A fluid coupling turning at 2,900 rpm in a pump's evacuated cover throws hot PFPE oil off its rim; this part, fixed to the upright headplate beside it, catches oil and feeds it back, as the coupling bleeds about 3 L/min. Measured from the coupling's axis and the headplate's face, and seen from the motor, the coupling starts at 39 mm with a radius of 68 mm, its 77 mm rim lies from 62 to 80 mm and rises on the left, an 18 mm feed tube leads down above the axis, 15 mm from the headplate's face, and hangs from a flange of 44 x 24 mm, which has its top 63.5 mm above the axis, reaches 32 mm to the left of the tube's middle and has two M5 screws 16 and 26 mm to the left of it, and a gas filter, 17 mm across flats and 26 mm long, stands on the headplate 51 mm to the left and 50 mm up, where no spray may reach it. The cover leaves 112 mm above the axis and curves down round it on the right, bearing clamps reach 39 mm up, the headplate has one M5 thread 92 mm to the left and 99 mm up and another 15 mm to the right and 50 mm up, and 800 pieces a year are needed.

Oil leaves the rising side of the rim upward, so a hood stands there, open below from about 66 to 95 mm left of the axis. Its corner, rounded to about 55 mm inside, turns the oil over a lip into a basin. The lip is 86 mm above the axis and the basin's floor 72 mm, so up to 14 mm of oil stands over the feed tube's mouth.

Beyond the tube the floor arches over the coupling and clears the rim by almost 9 mm. A niche 22 mm wide and 29 mm deep, open only below, covers the filter.

The headplate closes the basin's open side. All rooms can therefore open toward it with 1.5° of draft, and a gravity die forms them without a loose core. Walls are 3.5 mm of A356. The floor is 10 mm thick, which leaves almost 9 mm for two M5 threads after the tube's seat is faced. Two 5 mm ears take the screws into the headplate.

CAD program (FreeCAD, mm):

```python
"""Oil trough. The hood stands in the spray off the rim's rising side, and turns it over the lip into a basin that the headplate closes.
A tube leads from the basin back into the coupling. The niche, open only below, keeps the spray off the gas filter.
The coupling's axis is z and the headplate's face z = 0; y points up, and the rim rises on the side of -x."""

import FreeCAD as App
import Part
from FreeCAD import Vector
from math import cos, pi, radians, sin, tan

M5 = (5, 0.8)
M5_CLEAR = 5.5
BLEND_R = 3
COUPLING_R = 77
TROUGH_LENGTH, TROUGH_WALL, TROUGH_ROOF, TROUGH_BACK, TROUGH_FLOOR, TROUGH_FLOOR_T, TROUGH_GAP, TROUGH_DRAFT = 88, 3.5, 110, 21, 62, 10, 7, 1.5
HOOD_REACH, HOOD_R, HOOD_EDGE, LIP_AT, LIP_HEIGHT, NICHE_W, NICHE_LENGTH, SHUT_OFF = 98, 60, 41, 62, 86, 22, 29, 3.5
TROUGH_EARS, EAR_W, EAR_T = [(-92, 99, -42), (15, 50, 90)], 11, 5  # x, y, direction toward the wall
FEED_HOLE = 18.3
FEED_LEAD = 1
FEED_Z = 15
FEED_FLANGE_LENGTH = 44
FEED_FLANGE_W = 24
FEED_SCREWS = (-16, -26)
FEED_SKIM = 1.5
FEED_MARGIN = 0.5
X, Y, Z = Vector(1, 0, 0), Vector(0, 1, 0), Vector(0, 0, 1)


def facing(face, normal):
    """The face, turned so that its outward side looks along the normal."""
    u0, u1, v0, v1 = face.ParameterRange
    if face.normalAt((u0 + u1) / 2, (v0 + v1) / 2).dot(normal) < 0:
        face.reverse()
    return face


def blend(solid, edges, radius):
    """A cast fillet along a run of edges, rolled from the longest edge at which it can start."""
    for first in sorted(edges, key=lambda e: e.Length, reverse=True):
        try:
            rounded = solid.makeFillet(radius, [first, *edges])
        except Exception:
            continue
        if rounded.isValid():
            return rounded
    raise ValueError(f"no room for a blend of R{radius}")


def drilled(places, d, depth, direction):
    return [Part.makeCylinder(d / 2, depth, place, direction) for place in places]


FEED_SEAT = Vector(0, TROUGH_FLOOR + FEED_SKIM, FEED_Z)
FEED_HOLES = [FEED_SEAT + X * x for x in FEED_SCREWS]
TROUGH_HOLES = [Vector(x, y, 0) for x, y, _ in TROUGH_EARS]


def tapered(points, length):
    """A prism that narrows upward from z = 0. The outline runs anticlockwise with square corners; the third number rounds each."""
    lean = length * tan(radians(TROUGH_DRAFT))
    corners = [Vector(x, y, 0) for x, y, _ in points]
    sides = []
    for i, (_, _, r) in enumerate(points):
        j = (i + 1) % len(points)
        before = (corners[i] - corners[i - 1]).normalize()
        after = (corners[j] - corners[i]).normalize()
        turn = before.cross(after).z  # 1 at an outer corner, -1 at an inner one

        start = corners[i] - before * r
        rib = Part.LineSegment(start, start + Z.cross(before) * lean + Z * length).toShape()
        corner = rib.revolve(start + after * r, Z * turn, 90)
        sides.append(facing(corner, (before - after) * turn))

        start, end = corners[i] + after * r, corners[j] - after * points[j][2]
        if (end - start).Length > 1e-6:
            inward = Z.cross(after)
            wall = Part.LineSegment(start, end).toShape().extrude(inward * lean + Z * length)
            sides.append(facing(wall, inward * -1))

    caps = []
    for z, normal in ((0, Z * -1), (length, Z)):
        rim = [e for f in sides for e in f.Edges if abs(e.CenterOfMass.z - z) < 1e-6]
        caps.append(facing(Part.Face(Part.Wire(Part.sortEdges(rim)[0])), normal))
    skin = Part.Compound(sides + caps)
    skin.sewShape()
    return Part.makeSolid(skin)


def drafted(points, length, radius):
    """A prism that narrows from the trough's mouth, with its far edges rounded."""
    prism = tapered(points, length)
    return blend(prism, [e for e in prism.Edges if e.CenterOfMass.z > length - 0.001], radius)


def wheel_room(wall):
    """The room in which the coupling turns, with a wall round it."""
    r, near, far = COUPLING_R + TROUGH_GAP + wall, NICHE_LENGTH + TROUGH_WALL - wall, TROUGH_LENGTH + 1
    lean, rounding = radians(SHUT_OFF), BLEND_R + wall
    centre = Vector(r - rounding * tan((pi / 2 - lean) / 2), 0, near + rounding)
    start, middle, end = [centre + Vector(cos(a), 0, sin(a)) * rounding for a in (-pi / 2, -(pi / 2 + lean) / 2, -lean)]
    lines = Part.makePolygon([end, Vector(r + (far - near) * tan(lean), 0, far), Vector(0, 0, far), Vector(0, 0, near), start])
    section = Part.Face(Part.Wire(lines.Edges + [Part.Arc(start, middle, end).toShape()]))
    return section.revolve(Vector(0, 0, 0), Z, 360)


def trough_outside():
    niche = NICHE_W + TROUGH_WALL - LIP_AT
    plan = [(TROUGH_BACK, TROUGH_FLOOR, 7), (TROUGH_BACK, TROUGH_ROOF, 12), (-HOOD_REACH, TROUGH_ROOF, HOOD_R), (-HOOD_REACH, HOOD_EDGE, 5),
            (niche, HOOD_EDGE, 5), (niche, TROUGH_FLOOR, BLEND_R)]
    body = drafted(plan, TROUGH_LENGTH, BLEND_R)

    # the die's halves shut on this slope
    slope, edge, far = tan(radians(SHUT_OFF)), HOOD_EDGE + 0.2, TROUGH_LENGTH + 1
    below = [(HOOD_EDGE - 5, -1), (edge - slope, -1), (edge + far * slope, far), (HOOD_EDGE - 5, far)]
    below = [Vector(-HOOD_REACH - 5, y, z) for y, z in below]
    die = Part.Face(Part.makePolygon(below + below[:1])).extrude(X * (HOOD_REACH + TROUGH_BACK + 10))
    body = body.cut(die).cut(wheel_room(0))

    h = EAR_W / 2
    ear = tapered([(-h, -h, h), (2 * EAR_W + h, -h, h), (2 * EAR_W + h, h, h), (-h, h, h)], EAR_T)
    ears = [ear.rotated(Vector(0, 0, 0), Z, angle).translated(Vector(x, y, 0)) for x, y, angle in TROUGH_EARS]
    return body.fuse(ears).removeSplitter()


def borders(edge, solid):
    """Whether the middle of the edge lies on the solid's skin."""
    middle = edge.valueAt((edge.FirstParameter + edge.LastParameter) / 2)
    return Part.Vertex(middle).distToShape(solid.Shells[0])[0] < 0.005


def trough_rooms():
    """The way up under the hood and over the lip into the basin, and the niche for the filter."""
    hood, roof, back, lip = TROUGH_WALL - HOOD_REACH, TROUGH_ROOF - TROUGH_WALL, TROUGH_BACK - TROUGH_WALL, -LIP_AT - TROUGH_WALL
    floor, below, niche = TROUGH_FLOOR + TROUGH_FLOOR_T, HOOD_EDGE - 10, NICHE_W - LIP_AT
    way = [(back, floor, 4), (back, roof, 9), (hood, roof, HOOD_R - TROUGH_WALL), (hood, below, 4), (lip, below, 4), (lip, LIP_HEIGHT, 1.5), (-LIP_AT, LIP_HEIGHT, 1.5), (-LIP_AT, floor, 4)]
    way = drafted(way, TROUGH_LENGTH - TROUGH_WALL, 2)

    # the basin's floor arches over the rim
    arch = wheel_room(TROUGH_WALL).common(Part.makeBox(200, 200, 100, Vector(lip + 1, -100, 0)))
    rooms = way.cut(arch)
    rooms = blend(rooms, [e for e in rooms.Edges if borders(e, way) and borders(e, arch)], 1.5)
    return [rooms, drafted([(niche, below, 4), (niche, TROUGH_FLOOR, 6), (-LIP_AT, TROUGH_FLOOR, 6), (-LIP_AT, below, 4)], NICHE_LENGTH, 2)]


def feed_flange_outline(margin=0.0):
    r, end = FEED_FLANGE_W / 2 + margin, X * (FEED_FLANGE_W - FEED_FLANGE_LENGTH)
    low, high = FEED_SEAT - Z * r, FEED_SEAT + Z * r
    edges = [
        Part.LineSegment(low + end, low),
        Part.Arc(low, FEED_SEAT + X * r, high),
        Part.LineSegment(high, high + end),
        Part.Arc(high + end, FEED_SEAT + end - X * r, low + end),
    ]
    return Part.Face(Part.Wire([e.toShape() for e in edges]))


trough = trough_outside()
for room in trough_rooms():
    trough = trough.cut(room)
trough = trough.cut(feed_flange_outline(FEED_MARGIN).extrude(Y * -(FEED_SKIM + 1)))
holes = drilled([FEED_SEAT], FEED_HOLE, TROUGH_FLOOR_T, Y)
holes.append(Part.makeCone(FEED_HOLE / 2 + FEED_LEAD, FEED_HOLE / 2, FEED_LEAD, FEED_SEAT, Y))
holes += drilled(FEED_HOLES, M5[0], TROUGH_FLOOR_T, Y)
holes += drilled(TROUGH_HOLES, M5_CLEAR, EAR_T, Z)
for hole in holes:
    trough = trough.cut(hole)

result = trough.removeSplitter()
Part.show(result)
```
